- Four of these keep a 40.5 g prismatic cell from rattling in its case: two below it, two above. That makes 80,000 a year.
- Cell: 49.6 mm long. Its broad faces are flat for 12.9 mm either side of the centreline, then round away.
- Gap to fill: 0.7 mm below the cell, to an insulating sheet, and 0.7 mm above, to the case's roof.
- The middle of each face bulges by up to 0.4 mm with age and must be free to do so.
- Support ribs under the board run parallel to the cell's length, 10.5 mm either side of the centreline; the cell's weight in a fall should go to them.
- Flame-retardant, up to 60 °C.

Foam suits a gap that must stay filled while the cell changes shape. I take flame-retardant foam 1.0 mm thick; in a 0.7 mm gap it is squeezed by 30 %, enough to stay tight without being crushed flat.

The position follows from the ribs: each strip is centred 10.5 mm from the cell's centreline. A width of 5 mm takes it from 8 to 13 mm, practically to the end of the flat. The middle 16 mm of the face stays free to bulge.

At 46 mm long it stops 1.8 mm short of each end of the cell, so it needn't be placed exactly, and the load is spread over 5 × 46 = 230 mm². Adhesive holds it during assembly. One plain strip with 1 mm corners serves all four places, die cut from roll.

The part in OpenSCAD (millimetres):

```openscad
// Cushion. Four of these hold the cell along its edges and leave both its faces free to swell.

$fn = 96;

CUSHION_W = 5.0;
CUSHION_L = 46.0;
CUSHION_T = 1.0;
CORNER_R = 1;

linear_extrude(CUSHION_T)
    offset(r = CORNER_R)
        offset(delta = -CORNER_R)
            square([CUSHION_W, CUSHION_L], center = true);
```
